A carriage with two rows of cartons, 30 kg in all, slides 125 mm sideways in a robot's gripper. It hangs on two parallel guides, each gripped by a linear ball bush of 20 mm bore. Each guide passes through two 40 mm square tubes whose middles are 580 mm apart and whose outer faces are 620 mm apart; the holes are reamed to 20.05 mm. When the robot jerks, one guide carries up to 300 N anywhere along its length. Nothing may stick out of the frame except a screw head and a washer. 600 a year.

Balls run directly on the guide, so its surface must be hard and ground. That makes bought shaft steel the natural stock, and the bush sets its diameter at 20 mm.

I check that this is stiff enough: 300 N in the middle of 580 mm bends it 0.75 mm and stresses it to 55 MPa. For cartons that is fine.

The length is 620 mm, flush with the frame's outer faces. An M8 thread, 24 mm deep, in each end takes a screw with a large washer, which bears on the tube and keeps the rod from wandering. There is no shoulder, groove or flat, so the rod slides in from one side after the frame is welded and reamed.

The work is facing both ends and drilling and tapping into the softer core; the ground surface stays untouched.

The model, in OpenSCAD:

```openscad
// Guide rod.

$fn = 96;
eps = 0.01;

LEAD_IN = 0.5;
PITCH = 1.25;

TUBE = 40;
FRAME_Y = 290;
GUIDE_ROD_D = 20;
GUIDE_ROD_END = FRAME_Y + TUBE / 2;
GUIDE_HOLE_D = 8;
GUIDE_HOLE_DEPTH = 24;

// A round bar centred on the origin, with a lead-in on each end.
module turned(d, end, lead = LEAD_IN) {
    r = d / 2;
    rotate_extrude()
        polygon([
            [0, -end],
            [r - lead, -end],
            [r, -end + lead],
            [r, end - lead],
            [r - lead, end],
            [0, end]
        ]);
}

// A tapped hole down from the origin, with the tap drill two pitches deeper.
module tap_hole(d, depth, pitch) {
    translate([0, 0, -depth])
        cylinder(d = d, h = depth + eps);
    translate([0, 0, -depth - 2 * pitch])
        cylinder(d = d - pitch, h = 2 * pitch + eps);
}

difference() {
    turned(GUIDE_ROD_D, GUIDE_ROD_END);
    for (k = [0, 1])
        mirror([0, 0, k])
            translate([0, 0, GUIDE_ROD_END])
                tap_hole(GUIDE_HOLE_D, GUIDE_HOLE_DEPTH, PITCH);
}
```
